Needed: the small gear of an intermediate stage in a robot servo, 20,000 a year. It spins on a fixed 2 mm m6 steel pin between a plastic boss (0 mm) and a brass bush (4.8 mm), with a little end play.

- A steel wheel with a 3 mm H6 bore sits on it from 0.3 to 1.9 mm and brings in 0.148 N m at stall.
- It drives a wheel of 48 teeth, module 0.3, 20 degrees, shift -0.35, on 9 mm centres, from 2.5 to 4.5 mm. Tooth force 82 N.
- Up to 940 rpm, greased.
- Only plain faces may run on the boss and the bush.

The centres fix 12 teeth: 2 x 9 / 0.3 - 48. At 82 / (2 x 0.3 x 0.35), about 390 MPa, they call for case-hardened steel, hobbed from turned bar.

Metal is short round the pin. The roots are 3.06 mm across, even with a shift of +0.35, so only 0.5 mm is left over the bore. The stub for the wheel is 3.025 mm, 0.025 tight. Pressing a steel wheel on such a thin stub can close the bore by up to 0.02 mm, so it is reamed to 2.04.

The length is 4.6 mm, leaving 0.1 mm at each end. At the boss the stub stands 0.2 mm out of the wheel. At the bush a plain nose, 2.9 mm across and 0.1 long, follows the teeth. The stub keeps the wheel off the boss, and the nose keeps the tooth ends off the bush.

The part in CadQuery (millimetres):

```python
"""Pinion 2. The stub's end lies on z = 0, which is 0.1 mm above the boss; the teeth and the nose follow upward."""

import math
import cadquery as cq

DECK = 14.5  # top of the gear deck
SHIFT, BACKLASH = 0.35, 0.02  # each hobbed gear's teeth are thinned by the backlash
PINION_2 = (0.3, 12, SHIFT, 20)  # module, teeth, shift, angle
END_PLAY = 0.1
GEAR_GAP = 0.6  # between gears that pass over each other: end play takes 0.25 of it at most, and the rest is for tilt and tolerances
TOOTH_BREAK = 0.1
PRESS_2 = 0.025
PINION_2_BORE = 2.04  # a steel wheel on a thin stub closes this one by up to 0.02
BUSH_PROUD = 0.1
WHEEL_1_W, WHEEL_2_W, WHEEL_3_W, OUTPUT_WHEEL_W = 1, 1.4, 2, 3.2
STUB_2_D = 3
STUB_PROUD = 0.2  # a pinion's end stands out of its wheel as the thrust face
NOSE_D = 2.9
NOSE_2 = 0.1
HAT_TOP = 1.6
GEAR_1_Z = DECK + BUSH_PROUD + END_PLAY
WHEEL_1_Z = GEAR_1_Z + STUB_PROUD
WHEEL_2_Z = WHEEL_1_Z + WHEEL_1_W + GEAR_GAP
GEAR_3_Z = WHEEL_2_Z + WHEEL_2_W + GEAR_GAP
WHEEL_3_Z = GEAR_3_Z + OUTPUT_WHEEL_W + GEAR_GAP
TRAIN_TOP = WHEEL_3_Z + WHEEL_3_W + STUB_PROUD
HAT_H = WHEEL_3_Z - GEAR_GAP - WHEEL_2_Z
GEAR_2_Z = WHEEL_2_Z + HAT_H - HAT_TOP - STUB_PROUD


def tip_d(gear):
    module, teeth, shift, _ = gear
    return module * (teeth + 2 + 2 * shift)


def root_d(gear):
    module, teeth, shift, _ = gear
    return module * (teeth - 2.5 + 2 * shift)


def tooth_outline(gear, z, backlash=BACKLASH):
    """Involute spur teeth, one of them on +X."""
    module, teeth, shift, angle = gear
    angle = math.radians(angle)
    base = module * teeth / 2 * math.cos(angle)
    root, tip = root_d(gear) / 2, tip_d(gear) / 2
    thick = (math.pi / 2 + 2 * shift * math.tan(angle) - backlash / module) / teeth + math.tan(angle) - angle
    pitch = 2 * math.pi / teeth

    def polar(r, a):
        return r * math.cos(a), r * math.sin(a)

    def flank(r, side, turn):
        roll = math.acos(min(base / r, 1))
        half = thick - math.tan(roll) + roll
        return polar(r, turn + side * half)

    radii = [base + (tip - base) * k / 4 for k in range(5)]
    outline = cq.Workplane("XY", origin=(0, 0, z)).moveTo(*flank(root, -1, 0))
    for k in range(teeth):
        turn = k * pitch
        outline = (
            outline.lineTo(*flank(base, -1, turn))
            .spline([flank(r, -1, turn) for r in radii[1:]], includeCurrent=True)
            .threePointArc(polar(tip, turn), flank(tip, 1, turn))
            .spline([flank(r, 1, turn) for r in radii[-2::-1]], includeCurrent=True)
            .lineTo(*flank(root, 1, turn))
            .threePointArc(polar(root, turn + pitch / 2), flank(root, -1, turn + pitch))
        )
    return outline.close()


stub_d = STUB_2_D + PRESS_2
stub_l = HAT_TOP + STUB_PROUD
length = TRAIN_TOP - GEAR_2_Z

toothing = tooth_outline(PINION_2, stub_l).extrude(length - NOSE_2 - stub_l)
nose = cq.Workplane("XY", origin=(0, 0, length - NOSE_2)).circle(NOSE_D / 2).extrude(NOSE_2)

result = (
    cq.Workplane("XY")
    .cylinder(stub_l, stub_d / 2, centered=(True, True, False))
    .faces("<Z")
    .edges()
    .chamfer(STUB_PROUD, TOOTH_BREAK)
    .union(toothing)
    .union(nose)
    .faces(">Z")
    .workplane(origin=(0, 0, length))
    .hole(PINION_2_BORE)
)
```
